Each arm's first drive is carried by a plate between the torso's front and back walls. Please design that plate.

Datum: the drive's axis, which points sideways, and the plate's outer face. The drive comes from inside. Its nose is 64.96 mm in diameter and 10 mm long, behind which the can steps out to 88. Six M4 screws on a 75 mm circle go inward into its gearbox. Two 4 mm dowels, above and below the axis on that circle, reach 5 mm into the plate. The arm's first link turns 1 mm outside the outer face.

The walls' inner faces are 92 mm apart. Their 5.5 mm holes lie 30 mm above and below the axis, 5 mm in from the outer face.

The drive peaks at 75 N m; an arm held out sideways with its load adds about 40 N m of tilt. That's 100 plates a year.

The nose is 10 mm long, so the plate is 10 mm thick, and the can's step bears on its inner face. It is milled from 7075 plate in three set-ups: one flat, and one for each threaded edge.

A 65 mm bore centres the drive. The link turns only 1 mm away, so the M4 heads sit in counterbores 4.3 mm deep, just under the surface, with 5.7 mm left beneath them.

The dowel holes are 4.03 mm. If the screws slipped, 75 / 0.075 = 1.0 kN on each dowel over 4 × 5 mm would be 50 MPa.

The plate is 92 mm long and 88 high, narrowing to 74 at the walls. Each end has two M5 threads, 14 mm deep, in the middle of the edge. They lie 55 mm from the axis, so peak torque puts 75 / (4 × 0.055) = 340 N across each screw. The arm's tilt adds about as much, 40 / (2 × 0.06) = 330 N, which clamping friction can hold.

CAD program (build123d, mm):

```python
"""Shoulder plate. Its outer face lies on z = 0, and z points inward along the drive's axis; x is up."""

import math
from dataclasses import dataclass
from build123d import *

Y = Vector(0, 1, 0)
CUT = Mode.SUBTRACT
CLEAR = {2: 2.4, 2.5: 2.9, 3: 3.4, 4: 4.5, 5: 5.5, 6: 6.6, 8: 9}
SINK = {2: 4.4, 2.5: 5, 3: 6, 4: 7.5, 5: 9.5, 6: 11, 8: 14}
EDGE_DEEP = {4: 10, 5: 14, 6: 14}  # tapped holes in a plate's edge: the tap's lead runs on past the screw
DOWEL_PLAY = 0.03


@dataclass(frozen=True)
class Rear:
    """What several frame sizes share: cable tube, encoder rings, driver board and cap. Diameters, but for the flats and what follows the pin."""
    name: str
    bore: float
    tube: float
    shaft: float
    flats: float
    motor_ring: float
    output_ring: float
    board: float
    screws: float
    pins: float
    pin: float
    room: float
    window: float
    inlet: float  # angles of the two sockets on the board
    onward: float
    wall: float  # of the rotor's cup, and of the bearing's boss that ends at its mouth


@dataclass(frozen=True)
class Frame:
    """One frame size. Depths count back from the output flange's face."""
    d: float
    ring: float  # reducer's outside; the bores for stator and rear shield are 1 and 2 larger
    nose: float  # pilot that holds the output bearing
    plate: float  # thickness of the link round the nose
    lip: float  # depth of the output bearing's front
    floor: float  # depth of the reducer's seat
    bearing: tuple  # crossed roller: bore, outside, width
    mount: tuple  # circle, thread and count of the housing's screws
    hub: tuple  # and of the flange's
    pilot: float
    gear: float  # reducer's length
    web: float  # bearing shields
    stack: float  # lamination stack
    turns: float  # end turns
    air: float  # stator's bore
    yoke: float  # rotor's bore
    ball: tuple  # rotor bearings: bore, outside, width
    rear: Rear
    dowel: tuple  # two pins between the flange's screws: diameter, length, and how far they stand out
    spigot: float  # behind the flange; it centres the reducer's output

    seat = property(lambda f: f.lip + f.bearing[2])
    tap = property(lambda f: f.hub[1] + 5.5)
    gear_end = property(lambda f: f.floor + f.gear)
    spline = property(lambda f: (f.seat + f.tap + 1, f.gear_end - 0.5))  # the reducer's input, from and to
    front_ball = property(lambda f: f.gear_end + 1 + f.ball[2])  # depth of the front rotor bearing's back
    iron = property(lambda f: max(f.gear_end + f.web + 0.5 + f.turns, f.front_ball + ROTOR_SHOULDER))
    cup = property(lambda f: min(f.iron + f.stack, f.rear_ball - f.ball[2] - 0.5))  # depth at which the rotor's seat ends
    shield = property(lambda f: f.iron + f.stack + f.turns + 0.5)
    board = property(lambda f: f.shield + f.web + ENCODER_ROOM)
    peg = property(lambda f: (f.mount[1], 14 if f.plate > 10 else 12))  # two pins between the housing's screws
    rear_ball = property(lambda f: f.shield + f.web - 1 - SPRING_ROOM)  # depth of the rear rotor bearing's back
    flange = property(lambda f: round(f.bearing[0] + 0.36 * (f.bearing[1] - f.bearing[0])))


ENCODER_ROOM = 3
SPRING_ROOM = 0.6
ROTOR_SHOULDER = 1
LARGE = Rear("large", bore=12, tube=14, shaft=20, flats=17.9, motor_ring=46, output_ring=19, board=80, screws=73, pins=62, pin=2.5, room=12, window=19,
             inlet=30, onward=150, wall=1.5)
F88 = Frame(88, ring=82, nose=65, plate=10, lip=3, floor=13, bearing=(45, 61, 8), mount=(75, 4, 6), hub=(35, 5, 6), pilot=22,
            gear=19, web=2, stack=12, turns=4, air=58, yoke=48, ball=(20, 27, 4), rear=LARGE, dowel=(5, 24, 7), spigot=22)
TORSO_Y = 46
SHOULDER_LUGS = (-30, 30)


def bosses(points, way, d, length, mode=Mode.ADD):
    with Locations(*[Plane(p, z_dir=way) for p in points]):
        Cylinder(d / 2, length, align=(Align.CENTER, Align.CENTER, Align.MIN), mode=mode)


def holes(points, way, d, depth):
    bosses(points, way, d, depth, CUT)


def polar(d, angles, z=0):
    return [Vector(d / 2 * math.cos(math.radians(a)), d / 2 * math.sin(math.radians(a)), z) for a in angles]


def circle_of(pattern, z=0):
    """The places of a ring of screws; none lies on the x axis, where the dowels sit."""
    d, _, count = pattern
    return polar(d, [(k + 0.5) * 360 / count for k in range(count)], z)


def dowels_of(pattern, z=0):
    return polar(pattern[0], (0, 180), z)


def rounded(plane, corners, radius):
    """A polygon with all its corners rounded."""
    with BuildSketch(plane) as sketch:
        Polygon(*corners, align=None)
        if radius:
            fillet(sketch.vertices(), radius)
    return sketch.sketch


def symmetric(half):
    return [*half, *[(-u, v) for u, v in half[::-1] if u]]


def ring_holes(face, f):
    """Bore, screw holes and dowel holes for an actuator's nose; the plane is the link's front, and points into it."""
    places, m = [face.from_local_coords(p) for p in circle_of(f.mount)], f.mount[1]
    holes([face.origin], face.z_dir, f.nose, f.plate)
    holes(places, face.z_dir, CLEAR[m], f.plate)
    holes(places, face.z_dir, SINK[m], m + 0.3)
    holes([face.from_local_coords(p) for p in dowels_of(f.mount)], face.z_dir, m + DOWEL_PLAY, f.plate)


def edge_holes(lugs, half, z, m):
    """Tapped holes in a cross plate's front and rear edges."""
    for s in (-1, 1):
        holes([(x, s * half, z) for x in lugs], Y * -s, m, EDGE_DEEP[m])


with BuildPart() as part:
    extrude(rounded(Plane.XY, symmetric([(37, -TORSO_Y), (44, -18), (44, 18), (37, TORSO_Y)]), 3), F88.plate)
    ring_holes(Plane.XY, F88)
    edge_holes(SHOULDER_LUGS, TORSO_Y, F88.plate / 2, 5)

result = part.part
```
